This is the housing of a small air-driven rotary table; 5,000 are needed a year. From the table axis and the mounting face, two pistons with 10 mm seals run along x at y ±7.75, z 10, and their ends reach x ±27.96. They drive a 9.84 mm pinion between them. Each bore end takes a plug with a 12 mm sealed head 3.1 long, outer face at x ±34.9, and an M11 × 0.5 thread. Bearings sit at z 19 (23 mm outside, 4 wide) and z 2.8 (10 × 3). A ring on the top face holds the upper one down with four M2 screws, 14.3 mm from the axis and at 45° to x. Two M3 screws close the spare air ports in the -y side, at x ±27, z 5.6. Diagonal chambers must be joined; a gasket 1.3 mm high at its beads and a 2 mm plate close the underside and may not project. Two M4 screws from above, 43 mm apart, hold the housing down. Round 4 mm switches slide along both long sides. Air reaches 0.7 MPa, and a plug passes on 110 N.

The switch grooves are undercut and run the full length, as do the bores, so I extrude the section in 6063-T6, saw it to 70 mm, machine it and anodise it. At 5,000 a year the die is justified.

The section is 34.5 × 20.5 mm. The mounting holes stand between the bores, where about 0.6 mm of wall remains on each side; this is the thinnest place under pressure.

The pinion's room breaks into both bores. There each bore is eased 0.4 mm toward the pinion with 14° ramps, so a seal passes the edge unharmed at assembly. The outer half stays whole to guide the piston.

Two grooves of 1.5 × 0.6 mm in the underside join the diagonal chambers. They open into a pocket 1 mm deep, which squeezes the 1.3 mm gasket by 23%. The channel for the plate is 2.2 mm deep, so the 2 mm plate stays 0.2 mm clear of the mounting face.

The part in CadQuery (millimetres):

```python
"""Body."""

import cadquery as cq
from math import radians, sqrt, tan

PITCH = {2: 0.4, 3: 0.5}  # ISO metric threads
DRILL_POINT = 140
EDGE = 0.3  # broken edges and lead-ins
MOUTH = 0.2  # chamfer at a tapped hole, counterbore or slot
BODY_L, BODY_W, BODY_H = 70, 34.5, 20.5
BODY_CORNER = 0.5
TOP_CHANNEL_W, TOP_CHANNEL_DEPTH = 15, 0.5
DECK_Z = BODY_H - TOP_CHANNEL_DEPTH
BASE_CHANNEL_W, BASE_CHANNEL_DEPTH = 22, 2.2
SWITCH_GROOVE_D, SWITCH_GROOVE_INSET, SWITCH_GROOVE_Z, SWITCH_LIP = 4.2, 1.4, 15, 0.15  # takes round 4 mm cylinder switches
SWITCH_GROOVE_Y = BODY_W / 2 - SWITCH_GROOVE_INSET
MOUNT_SPACING, MOUNT_D, MOUNT_BORE_D, MOUNT_BORE_DEPTH = 43, 4.2, 7.5, 4.5
MOUNT_THREAD, MOUNT_THREAD_DEPTH = 5, 4.8  # from below
TOP_HOLES_X, TOP_HOLES_Y, TOP_THREAD, TOP_THREAD_DEPTH = 38, 24, 3, 3.8
SLOT_L, SLOT_W, SLOT_DEPTH = 3, 2, 2  # for a 2 mm locating pin
BODY_SLOT_X = 30
BORE_SPACING, BORE_Z = 15.5, 10
BORE_Y = BORE_SPACING / 2
BORE_D = 10
RELIEF_D, RELIEF_DEPTH, RELIEF_ANGLE = 10.5, 10.2, 30  # the air holes open here, clear of the seals
EASE, EASE_L, EASE_ANGLE = 0.4, 9.6, 14
PLUG_SEAT_D, PLUG_SEAT_CHAMFER = 12, 0.5
PLUG_THREAD, PLUG_TAP_DEPTH = 11, 7.25
FEED_X, FEED_D = 27, 1.4
SIDE_PORT_Z = 5.6
SIDE_THREAD, SIDE_THREAD_DEPTH, SIDE_FEED_DEPTH = 3, 4, 8.5
WAY_W, WAY_DEPTH, WAY_BEND = 1.5, 0.6, 2
LANE_Y, INNER_LANE_Y, CROSS_X, INNER_FEED_X, LOOP_X = 8, 4.9, -16, -25.7, -28.5
WAY_A = [(FEED_X, -LANE_Y), (CROSS_X, -LANE_Y), (CROSS_X, INNER_LANE_Y), (INNER_FEED_X, INNER_LANE_Y)]
WAY_B = [(FEED_X, LANE_Y), (LOOP_X, LANE_Y), (LOOP_X, -INNER_LANE_Y), (-FEED_X, -LANE_Y)]
FEEDS = [WAY_A[0], WAY_A[-1], WAY_B[0], WAY_B[-1]]
FEED_TOP_Z = 6.5
POCKET_L, POCKET_W, POCKET_DEPTH, POCKET_R = 61, 20.6, 1, 3  # the gasket's pocket
ISLAND_L, ISLAND_W, ISLAND_R = 26.4, 11.6, 2
ISLAND_KEY_R = 5  # one wide corner lets the gasket in one way round only
POCKET_Z = BASE_CHANNEL_DEPTH + POCKET_DEPTH
PLATE_SCREWS_X = (-32, -11, 11, 32)
PLATE_SCREW = 2
PLATE_THREAD_DEPTH = 4.7
UPPER_OD = 23
UPPER_Z = 19
LOWER_OD = 10
LOWER_Z = 2.8
BEARING_FIT = 0.01
SHOULDER_BORE_D = 21.6
COLLAR_ROOM_Z, GEAR_ROOM_D, GEAR_ROOM_Z, LOWER_HOLE_D = 17, 10.5, 5.4, 8.8
RING_SCREWS, RING_SCREW_R, RING_SCREW_ANGLE = 4, 14.3, 45
RING_SCREW = 2
RING_THREAD_DEPTH = 3.8
PLUG_SUNK = 0.1
PLUG_HEAD_L = 3.1
PLUG_SEAT_DEPTH = PLUG_SUNK + PLUG_HEAD_L


def revolved(*points):
    """A section revolved about Z, from (radius, height) points."""
    return cq.Workplane("XZ").polyline(points).close().revolve(360, (0, 0, 0), (0, 1, 0))


def placed(tool, places):
    """Copies of a tool at the points of a workplane."""
    return places.eachpoint(lambda loc: tool.val().moved(loc), True)


def upturned(tool):
    return tool.rotate((0, 0, 0), (1, 0, 0), 180)


def point_length(d):
    return d / 2 / tan(radians(DRILL_POINT / 2))


def drilled_depth(size, depth):
    return depth + 1.5 * PITCH[size] + 0.05


def drilled_hole(d, depth):
    """The room of a blind hole, from z = 0 down."""
    return revolved((0, 0), (d / 2, 0), (d / 2, -depth), (0, -depth - point_length(d)))


def tapped_hole(size, depth):
    """The room of a blind tapped hole with its countersink, from z = 0 down."""
    r, core, floor = size / 2, size - PITCH[size], drilled_depth(size, depth)
    return revolved((0, 0), (r + MOUTH, 0), (r, -MOUTH), (r, -depth), (core / 2, -depth), (core / 2, -floor),
                    (0, -floor - point_length(core)))


def cylinder_mouth():
    """Plug seat, plug thread, relief and the seals' lead-in at one end of a bore, from z = 0 down."""
    seat, thread, relief, bore = PLUG_SEAT_D / 2, PLUG_THREAD / 2, RELIEF_D / 2, BORE_D / 2
    end = RELIEF_DEPTH + (relief - bore) / tan(radians(RELIEF_ANGLE))
    return revolved((0, 0), (seat + PLUG_SEAT_CHAMFER, 0), (seat, -PLUG_SEAT_CHAMFER), (seat, -PLUG_SEAT_DEPTH),
                    (thread, -PLUG_SEAT_DEPTH), (thread, -PLUG_TAP_DEPTH), (relief, -PLUG_TAP_DEPTH),
                    (relief, -RELIEF_DEPTH), (bore, -end), (0, -end))


def eased_bore():
    """The room that eases a bore at the gear room, about Z."""
    r, half, ramp = BORE_D / 2, EASE_L / 2, 2 * EASE / tan(radians(EASE_ANGLE))
    return revolved((0, -half - ramp), (r - 2 * EASE, -half - ramp), (r, -half), (r, half), (r - 2 * EASE, half + ramp), (0, half + ramp))


def mouth_chamfer(d, size):
    """The room of a chamfer on a hole's mouth at z = 0."""
    return revolved((0, 0), (d / 2 + size, 0), (d / 2 - 2 * size, -3 * size), (0, -3 * size))


def locating_slot():
    """The room of a pin's slot with its chamfer, from z = 0 down."""
    slot = cq.Workplane("XY").slot2D(SLOT_L, SLOT_W).extrude(SLOT_DEPTH)
    mouth = cq.Workplane("XY").slot2D(SLOT_L + 2 * MOUTH, SLOT_W + 2 * MOUTH).extrude(2 * MOUTH, taper=45)
    return upturned(slot.union(mouth))


def body_outline():
    """The corners of the body's section (y, z), anticlockwise, without its grooves."""
    w, c, top = BODY_W / 2, BODY_CORNER, TOP_CHANNEL_W / 2
    half = [(w - c, 0), (w, c), (w, BODY_H - c), (w - c, BODY_H), (top, BODY_H), (top - TOP_CHANNEL_DEPTH, DECK_Z)]
    return half + [(-y, z) for y, z in reversed(half)]


def switch_grooves():
    """Both grooves with their rounded lips, and the air beside them."""
    r, side, air = SWITCH_GROOVE_D / 2, BODY_W / 2, SWITCH_GROOVE_D
    # Each lip's arc runs from (side, lip_z) to (y, z) on the groove
    lip_y = SWITCH_GROOVE_INSET - SWITCH_LIP
    lip_z = sqrt((r + SWITCH_LIP) ** 2 - lip_y ** 2)
    y = SWITCH_GROOVE_Y + lip_y * r / (r + SWITCH_LIP)
    z = lip_z * r / (r + SWITCH_LIP)
    groove = (
        cq.Workplane("YZ", origin=(0, 0, SWITCH_GROOVE_Z))
        .moveTo(side + air, air)
        .lineTo(side, air)
        .lineTo(side, lip_z)
        .tangentArcPoint((y, z), relative=False)
        .threePointArc((SWITCH_GROOVE_Y - r, 0), (y, -z))
        .tangentArcPoint((side, -lip_z), relative=False)
        .lineTo(side, -air)
        .lineTo(side + air, -air)
        .close()
        .extrude(BODY_L / 2, both=True)
    )
    return groove.mirror("XZ", union=True)


def air_way(points):
    """The room of an air way, from the pocket's floor up."""
    path = cq.Wire.makePolygon([cq.Vector(x, y, POCKET_Z) for x, y in points]).fillet(WAY_BEND)
    face = cq.Face.makeFromWires(path.offset2D(WAY_W / 2, "arc")[0])
    return cq.Workplane(obj=cq.Solid.extrudeLinear(face, cq.Vector(0, 0, WAY_DEPTH)))


def keyed_island():
    """Its corner toward -x, +y has a radius of its own."""
    return (
        cq.Workplane("XY", origin=(0, 0, BASE_CHANNEL_DEPTH))
        .rect(ISLAND_L, ISLAND_W)
        .extrude(POCKET_DEPTH)
        .edges("|Z and (>X or <Y)")
        .fillet(ISLAND_R)
        .edges("|Z and <X and >Y")
        .fillet(ISLAND_KEY_R)
    )


# The extruded section
body = (
    cq.Workplane("YZ")
    .polyline(body_outline())
    .close()
    .extrude(BODY_L / 2, both=True)
    .faces("<X or >X")
    .edges()
    .chamfer(EDGE)
)
bores = [(-BORE_Y, BORE_Z), (BORE_Y, BORE_Z)]
body = (
    body.cut(cq.Workplane("YZ").rect(BASE_CHANNEL_W, 2 * BASE_CHANNEL_DEPTH).extrude(BODY_L / 2, both=True))
    .cut(switch_grooves())
    .cut(cq.Workplane("YZ").pushPoints(bores).circle(BORE_D / 2).extrude(BODY_L / 2, both=True))
)

# Both ends of both cylinders
grooves = [(-SWITCH_GROOVE_Y, SWITCH_GROOVE_Z), (SWITCH_GROOVE_Y, SWITCH_GROOVE_Z)]
for end in (-1, 1):
    plane = cq.Plane(origin=(end * BODY_L / 2, 0, 0), xDir=(0, end, 0), normal=(end, 0, 0))
    body = body.cut(placed(cylinder_mouth(), cq.Workplane(plane).pushPoints(bores)))
    body = body.cut(placed(mouth_chamfer(SWITCH_GROOVE_D, EDGE), cq.Workplane(plane).pushPoints(grooves)))

# Bearing seats and gear room
upper, room, gear, lower, hole = UPPER_OD / 2, SHOULDER_BORE_D / 2, GEAR_ROOM_D / 2, (LOWER_OD - BEARING_FIT) / 2, LOWER_HOLE_D / 2
body = body.cut(
    revolved((0, 0), (hole, 0), (hole, LOWER_Z), (lower, LOWER_Z), (lower, GEAR_ROOM_Z - point_length(GEAR_ROOM_D - LOWER_OD)),
             (gear, GEAR_ROOM_Z), (gear, COLLAR_ROOM_Z), (room, COLLAR_ROOM_Z), (room, UPPER_Z), (upper, UPPER_Z),
             (upper, BODY_H - EDGE), (upper + EDGE, BODY_H), (0, BODY_H))
)
eased = [(side * (BORE_Y - EASE), BORE_Z) for side in (-1, 1)]
body = body.cut(placed(eased_bore(), cq.Workplane("YZ").pushPoints(eased)))

# Top face
top = cq.Workplane("XY", origin=(0, 0, BODY_H))
deck = cq.Workplane("XY", origin=(0, 0, DECK_Z))
mounts = [(-MOUNT_SPACING / 2, 0), (MOUNT_SPACING / 2, 0)]
body = (
    body.cut(placed(tapped_hole(TOP_THREAD, TOP_THREAD_DEPTH), top.rarray(TOP_HOLES_X, TOP_HOLES_Y, 2, 2)))
    .cut(placed(tapped_hole(RING_SCREW, RING_THREAD_DEPTH), top.polarArray(RING_SCREW_R, RING_SCREW_ANGLE, 360, RING_SCREWS)))
    .copyWorkplane(deck)
    .pushPoints(mounts)
    .cboreHole(MOUNT_D, MOUNT_BORE_D, MOUNT_BORE_DEPTH)
    .cut(placed(mouth_chamfer(MOUNT_BORE_D, MOUTH), deck.pushPoints(mounts)))
    .cut(locating_slot().translate((BODY_SLOT_X, 0, DECK_Z)))
)

# Underside
channel_floor = cq.Workplane("XY", origin=(0, 0, BASE_CHANNEL_DEPTH))
pocket_floor = cq.Workplane("XY", origin=(0, 0, POCKET_Z))
pocket = (
    cq.Workplane("XY", origin=(0, 0, BASE_CHANNEL_DEPTH))
    .rect(POCKET_L, POCKET_W)
    .extrude(POCKET_DEPTH)
    .edges("|Z")
    .fillet(POCKET_R)
    .cut(keyed_island())
)
body = body.cut(pocket)
for way in (WAY_A, WAY_B):
    body = body.cut(air_way(way))
feed = upturned(drilled_hole(FEED_D, FEED_TOP_Z - POCKET_Z))
plate_screw = upturned(tapped_hole(PLATE_SCREW, PLATE_THREAD_DEPTH))
body = (
    body.cut(placed(feed, pocket_floor.pushPoints(FEEDS)))
    .cut(placed(plate_screw, channel_floor.pushPoints([(x, 0) for x in PLATE_SCREWS_X])))
    .cut(
        cq.Workplane("XY", origin=(0, 0, POCKET_Z))
        .pushPoints(mounts)
        .circle(MOUNT_THREAD / 2)
        .extrude(MOUNT_THREAD_DEPTH)
    )
)

# Side ports into the two front chambers
front = cq.Workplane("XZ", origin=(0, -BODY_W / 2, 0)).pushPoints([(-FEED_X, SIDE_PORT_Z), (FEED_X, SIDE_PORT_Z)])
body = body.cut(placed(tapped_hole(SIDE_THREAD, SIDE_THREAD_DEPTH), front))
body = body.cut(placed(drilled_hole(FEED_D, SIDE_FEED_DEPTH), front))

result = body
```
